The middle one of three nested drives in a robot's forearm needs a hollow link between its belt pulley and a plug-in tube. Zero is the front face of a 15 × 20 × 3.5 mm bearing that carries the link; forward is positive. A second bearing, 15 × 21 × 4 mm, sits at −44 to −40 mm. The pulley, 15 mm bore and 2 mm keyway 1.5 mm deep, lies at −57.5 to −45.5 mm, its key centred at −51.5 mm. The tube has 48 involute teeth of module 0.3, in mesh from 19.5 to 31.5 mm. An 8 mm shaft runs inside on two 12 mm bearings with 13.6 × 0.8 mm flanges, one at the rear end and one whose flange lies at 2.5 to 3.3 mm; ahead of it the shaft is 12 mm thick. The link turns inside a 20 mm bore, which narrows to 16 mm behind the first bearing. Peak torque is 0.64 Nm at 5,100 rpm, for 400 arms a year.

Between an 8 mm shaft and a 20 mm bore there is little room, so walls are thin and the material is C45 steel. The shank is ground to 14.98 mm, on which both bearings and the pulley slide and are bonded. A 17 mm shoulder at zero stops the front bearing.

The bore is 12.02 mm, a seat for the inner bearings at both ends. At 2.5 mm it steps up to 13.8 mm: the step stops the front bearing's flange, and the wider bore clears the thicker part of the inner shaft. The last 13 mm are broached for the tube's teeth, 15.1 mm across their gaps. No broach passes through the 13.8 mm bore behind them, so a rotary broach cuts them from the front, and a boring tool then clears the chips from their blind end. Outside, 18.5 mm leaves 1.7 mm of wall over the teeth and 0.75 mm of air all round.

The key seat is cut only 0.7 mm deep, which keeps 0.8 mm of wall under it. The key's force is 0.64 / 0.0075 = 85 N.

The part in CadQuery (millimetres):

```python
"""Bend stub. z runs forward along its axis; the brief's zero lies at z = 26.5."""

import math
import cadquery as cq

LEAD = 0.3  # lead-in chamfer
FIT = 0.02  # play of a sliding or bonded seat
KEY_W, KEY_L, KEY_GAP = 2, 8, 0.2  # the wrist trains' square keys, DIN 6885 A
KEYWAYS = {15: (KEY_W, 9)}  # by bore: width, and depth from the axis
BEARINGS = {"ET2015": (15, 20, 3.5), "6804": (20, 32, 7)}  # bore, outside, width
BEARING_FLANGE = (13.6, 0.8)  # of the MF128
SHIM = 0.5


def polar(radius, angle):
    return (radius * math.cos(math.radians(angle)), radius * math.sin(math.radians(angle)))


ARM_REAR = -47
PULLEY_W = 10
PULLEY_RIM = (35, 2)
BELT_STEP = 13.5
BELT_X = {axis: ARM_REAR + 2.5 + k * BELT_STEP for k, axis in enumerate(("A6", "A5"))}
BULKHEAD_X = -2
BEND_TUBE = (15, 12)
MODULE, TEETH = 0.3, 48
SPLINE_TIP, SPLINE_LENGTH, BELL_D = 46, 12, 18.5  # where the shaft ends, the length in mesh, the socket's outside
SPLINE_FLOAT = 1
STUB_SPACER = (23, 7)  # between the roll stub's two bearings

STUB_BEARINGS = [BULKHEAD_X + 1 + k * (BEARINGS["6804"][2] + STUB_SPACER[1]) for k in (0, 1)]


def involute_half(radius):
    """Half the angle of a 20 degree tooth at a radius."""
    pitch, alpha = MODULE * TEETH / 2, math.radians(20)
    at = math.acos(min(1, pitch * math.cos(alpha) / radius))
    return math.degrees(math.pi * MODULE / 2 / (2 * pitch) + math.tan(alpha) - alpha - math.tan(at) + at)


def across(modules):
    """The diameter that lies so many modules outside the spline's pitch circle."""
    return round(MODULE * (TEETH + 2 * modules), 3)


def socket_section():
    """The corners of the broach."""
    flank = [(r, involute_half(r)) for r in (across(h) / 2 for h in (-1.1, -0.5, 0, 0.6, 1.2))]
    return [polar(r, 360 * k / TEETH + way * half) for k in range(TEETH) for way in (-1, 1) for r, half in flank[::-way]]


PULLEY_L = PULLEY_W + PULLEY_RIM[1]
STUB_END = BELT_X["A6"] + PULLEY_L + SHIM + BEARING_FLANGE[1]
PULLEY_KEY = BELT_X["A5"] + 6
BELL_X = STUB_BEARINGS[1] + BEARINGS["6804"][2]  # the roll stub's shoulder; the other two sockets nest in its own
BELL_FLOORS = {"A4": BELL_X + 3, "A5": BELL_X + 9}
BEND_SHOULDER = BELL_FLOORS["A4"] + BEARINGS["ET2015"][2]
SOCKET_START, SOCKET_END = SPLINE_TIP - SPLINE_FLOAT, SPLINE_TIP + SPLINE_LENGTH

tube_r = (BEND_TUBE[0] - FIT) / 2
collar_r = 17 / 2
bell_r = BELL_D / 2
bore_r = (BEND_TUBE[1] + FIT) / 2
socket_r = across(-1) / 2

outside = [
    (tube_r - LEAD, STUB_END),
    (tube_r, STUB_END + LEAD),
    (tube_r, BEND_SHOULDER),
    (collar_r - LEAD, BEND_SHOULDER),
    (collar_r, BEND_SHOULDER + LEAD),
    (collar_r, BEND_SHOULDER + 1),
    (bell_r - LEAD, BEND_SHOULDER + 1),
    (bell_r, BEND_SHOULDER + 1 + LEAD),
    (bell_r, SOCKET_END - LEAD),
    (bell_r - LEAD, SOCKET_END),
]
inside = [
    (bore_r + LEAD, STUB_END),
    (bore_r, STUB_END + LEAD),
    (bore_r, BELL_FLOORS["A5"] - LEAD),
    (bore_r + LEAD, BELL_FLOORS["A5"]),
    (socket_r, BELL_FLOORS["A5"]),
    (socket_r, SOCKET_END - LEAD),
    (socket_r + LEAD, SOCKET_END),
]
stub = cq.Workplane("XZ").polyline(outside + inside[::-1]).close().revolve(360, (0, 0, 0), (0, 1, 0))

key_floor = KEYWAYS[BEND_TUBE[0]][1] - KEY_GAP - KEY_W
key_seat = (
    cq.Workplane("YZ", origin=(key_floor, 0, PULLEY_KEY))
    .slot2D(KEY_L, KEY_W, 90)
    .extrude(BEND_TUBE[0] / 2 - key_floor)
)
stub = stub.cut(key_seat)

socket = (
    cq.Workplane("XY", origin=(0, 0, SOCKET_START))
    .polyline(socket_section())
    .close()
    .extrude(SOCKET_END - SOCKET_START)
)
stub = stub.cut(socket)

result = stub
```
